In a small quadcopter, a flight board floats on four rubber dampers. This part lies on top of the dampers, carries the video transmitter and gives the camera canopy a base. Datum: the stack's centre on the dampers' top plane, nose toward -y.

- Dampers: flanges 7 mm across, centred 18.03 mm out on the x and y axes. Each pushes up with 9 N.
- A fixed 3 mm tube runs up through each damper and on through this part, which must slide on it.
- The canopy's feet stand above the dampers. Screw heads on the tubes hold them down against the dampers' push, 36 N in all. A hand on the canopy brings 20 N down.
- Transmitter: 14 mm wide, 9 mm long, from y = 3.5 to 12.5, on foam tape.
- Seven thin wires rise from the board below, ahead of and beside the transmitter.
- A USB socket on the board, on a tab 9.6 mm wide, has its mouth at (-15.6, 8.1), facing 25 degrees rearward of -x. It is 6.6 mm long and needs 0.6 mm of room above the datum plane.
- 500 a year.

The feet stand over the dampers, so the hand load passes straight through and the plate between them only has to carry the transmitter. A flat PETG print 2 mm thick does that.

The outline is a 31.5 mm square with a corner on each axis, which puts material round every tube. The holes are 3.2 mm, so the deck slides on the 3 mm tubes and the dampers stay free to push it up.

A 24 mm square window lets the wires through and leaves a border 3.75 mm wide. Its 5.5 mm corner radii keep material over the damper flanges. From y = 3.5 rearward a 15 mm wide tray fills the middle of the window, half a millimetre wider than the transmitter on each side.

The USB socket gets a relief 0.6 mm deep in the underside. The deck is printed on its top face, so this relief is open upward on the printer and needs no bridge.

The part in build123d (millimetres):

```python
"""Deck."""

from math import sqrt
from build123d import *

STACK = 25.5
STACK_TURN = 45
STACK_R = STACK / sqrt(2)
CORNER_R = 3
CORE = STACK + 2 * CORNER_R
SPACER_HOLE_D = 3.2
DECK_T = 2
DECK_WINDOW, DECK_WINDOW_R = 24, 5.5
TRAY_W, TRAY_FRONT = 15, 3.5  # carries the video transmitter
USB_MOUTH, USB_TURN = (-5.3, 16.8), 20  # micro USB socket on the board's rear right edge, turned so that a straight plug passes the motor
USB_W = 9.6
USB_L = 6.6
USB_RELIEF = 0.6
USB_PLACE = Pos(USB_MOUTH) * Rot(0, 0, USB_TURN)  # in the board's axes; the plug comes from +y

with BuildPart() as deck:
    with BuildSketch():
        RectangleRounded(CORE, CORE, CORNER_R, rotation=STACK_TURN)
        with BuildSketch(mode=Mode.PRIVATE) as window:
            RectangleRounded(DECK_WINDOW, DECK_WINDOW, DECK_WINDOW_R, rotation=STACK_TURN)
            with Locations((0, TRAY_FRONT)):
                RectangleRounded(TRAY_W, CORE, 1, align=(Align.CENTER, Align.MIN), mode=Mode.SUBTRACT)
        add(window.sketch, mode=Mode.SUBTRACT)
    extrude(amount=DECK_T)
    with Locations(Rot(0, 0, STACK_TURN) * USB_PLACE):
        Box(USB_W, 2 * USB_L, 2 * USB_RELIEF, mode=Mode.SUBTRACT)
    with PolarLocations(STACK_R, 4):
        Hole(SPACER_HOLE_D / 2)

result = deck.part
```
